A trolley runs 1,530 mm along a cutting table on two identical tracks, one above the other, and we need 300 tracks a year. Each is 2,400 mm long, and its centre line lies 32 mm from the table's leg faces. On one side run polyurethane wheels, 100 mm in diameter and 30 wide, pressing with up to 1,640 N. On the opposite side, cam follower rings 32 mm in diameter and 14 wide must be held sideways in both directions, with up to 650 N each. The rings begin 13 mm from the wheels' running face. A steel bar 12 mm thick lies between track and legs and carries the load from leg to leg; the table top ends 60 mm from the legs. At each end a stop 40 mm long and 20 wide sits between the followers' tracks, held by two M6 screws 24 mm apart. The room is dry and full of lint.

One section has to give a flat track outside and two side tracks inside, and a channel does both. I saw it from drawn S235 channel, 40 x 25 mm with 3.75 mm walls. With the bar it takes 52 of the 60 mm under the table top.

The inside is 32.5 mm wide, so a 32 mm ring has 0.5 mm of play and touches only one flange at a time, as it must to roll. A follower's 650 N acts about 15 mm above the web. If 30 mm of flange carries it, the stress is 9,900 / 70 = 140 MPa, below the steel's 235.

The web needs only four 6.6 mm holes, 8 and 32 mm from the ends. The wheels never get that far, so the screw heads may stand on their track. The bar is stitch welded to one flange, and everything but the tracks is painted.

The model, in CadQuery:

```python
"""Rail."""

import cadquery as cq

CLEARANCE = {3: 3.4, 4: 4.5, 5: 5.5, 6: 6.6, 8: 9, 10: 11, 12: 13.5}
RAIL_LENGTH = 2400
RAIL_WIDTH = 40
RAIL_HEIGHT = 25
RAIL_WALL = 3.75
STOP_LENGTH = 40
STOP_SCREWS = (-12, 12)

rail = cq.Workplane("XY").box(RAIL_LENGTH, RAIL_WIDTH, RAIL_HEIGHT, centered=(True, True, False))
channel = (
    cq.Workplane("XY")
    .workplane(offset=RAIL_WALL)
    .rect(RAIL_LENGTH, RAIL_WIDTH - 2 * RAIL_WALL)
    .extrude(RAIL_HEIGHT - RAIL_WALL)
)
screw_holes = (
    cq.Workplane("XY")
    .pushPoints([(side * (RAIL_LENGTH - STOP_LENGTH) / 2 + x, 0) for side in (-1, 1) for x in STOP_SCREWS])
    .circle(CLEARANCE[6] / 2)
    .extrude(RAIL_WALL)
)

result = rail.cut(channel).cut(screw_holes)
```
